The pan motor of a camera gimbal needs a base that carries its stator and its rear bearing on a flat plate, whose face is the datum. The bearing is 15 x 28 x 7 mm and reaches 0.9 mm below the datum, into a pocket that centres the motor. The stator has a bore of 32 mm and sits from 8 to 16 mm above the datum; its copper starts at a radius of 18.5 mm, where it hangs down to 5.5 mm above the datum, and slopes to 4.5 mm at a radius of 27 mm. Four M3 studs come up through the plate on a 34 mm circle and reach 4 mm past it. On a hard landing the bearing passes 960 N sideways into the base. Quantity: 500 a year.

The base must be wide at the plate, narrow under the copper and exact on two diameters. It is turned from aluminium: first the stator's side, then face and bearing seat together in one chucking.

The flange is 40 mm across and 4 mm thick, which gives the studs their full 4 mm of thread and stays 1.3 mm below the copper. Four flats, 33 mm apart, trim it between the screws. Above it a neck of 30.5 mm lets the threads run right through beside it.

The seat is 27.99 mm across and 6.1 mm deep, so the bearing stands 0.9 mm out as the pilot. A lip with a 26 mm bore stops its outer ring only. A shoulder of 34 mm carries the stator at 8 mm, inside the copper. The boss above it is 31.95 mm across, leaving 0.05 mm for adhesive.

The part in build123d (millimetres):

```python
"""Pan motor base."""

from math import cos, radians, sin
from build123d import *

M3 = 3
CHAMFER = 0.3
BOLT_R = 15
POCKET = 1
BOSS_D = 32
BOSS_BORE = 29
STACK_Z = 8
STACK_H = 8
GLUE = 0.05
SEAT_GRIP = 0.01
STACK_TOP = STACK_Z + STACK_H
REAR_BEARING = 0.1 - POCKET
BOSS_FLOOR = STACK_Z + 0.8
PAN_BEARING_D = 28
PAN_BEARING_W = 7
PAN_BOLT_R, PAN_LIP_D, PAN_HOLDER_D, PAN_NECK_D = 17, 26, 40, 30.5  # PAN_HOLDER_D is the flange's diameter; the flange is tapped through, beside the neck
PAN_SEAT_D = PAN_BEARING_D - SEAT_GRIP
PAN_BASE_T, PAN_BASE_FLATS, PAN_SHOULDER_D, PAN_SHOULDER_Z = 4, 33, 34, 7  # the flange stays under the windings


def polar(r, angle):
    return r * cos(radians(angle)), r * sin(radians(angle))


def corners(profile):
    """The half section (radius, z) of a round piece; a third number is the corner's chamfer."""
    points = []
    for k, (r, z, *edge) in enumerate(profile):
        here = Vector(r, z)
        sides = [Vector(profile[j % len(profile)][:2]) for j in (k - 1, k + 1)]
        points += [here + (side - here).normalized() * edge[0] for side in sides] if edge else [here]
    return [(p.X, p.Y) for p in points]


def lathe(profile):
    return Plane.XZ * Face(Wire.make_polygon(corners(profile)))


def bolt_circle(r=BOLT_R):
    return [polar(r, 45 + 90 * k) for k in range(4)]


STATOR_BOSS = [((BOSS_D - GLUE) / 2, STACK_Z), ((BOSS_D - GLUE) / 2, STACK_TOP, CHAMFER), (BOSS_BORE / 2, STACK_TOP, CHAMFER), (BOSS_BORE / 2, BOSS_FLOOR)]
PAN_BASE_SECTION = [(PAN_SEAT_D / 2, 0, CHAMFER), (PAN_HOLDER_D / 2, 0, CHAMFER), (PAN_HOLDER_D / 2, PAN_BASE_T, CHAMFER), (PAN_NECK_D / 2, PAN_BASE_T), (PAN_NECK_D / 2, PAN_SHOULDER_Z),
                    (PAN_SHOULDER_D / 2, PAN_SHOULDER_Z), (PAN_SHOULDER_D / 2, STACK_Z), *STATOR_BOSS, (PAN_LIP_D / 2, BOSS_FLOOR), (PAN_LIP_D / 2, REAR_BEARING + PAN_BEARING_W),
                    (PAN_SEAT_D / 2, REAR_BEARING + PAN_BEARING_W)]

section = lathe(PAN_BASE_SECTION)
with BuildPart() as base:
    revolve(section)
    with BuildSketch():
        Circle(PAN_HOLDER_D)
        Rectangle(PAN_BASE_FLATS, PAN_BASE_FLATS, mode=Mode.SUBTRACT)
    extrude(amount=PAN_BASE_T, mode=Mode.SUBTRACT)
    with Locations(*bolt_circle(PAN_BOLT_R)):
        Hole(M3 / 2, PAN_BASE_T)

result = base.part
```
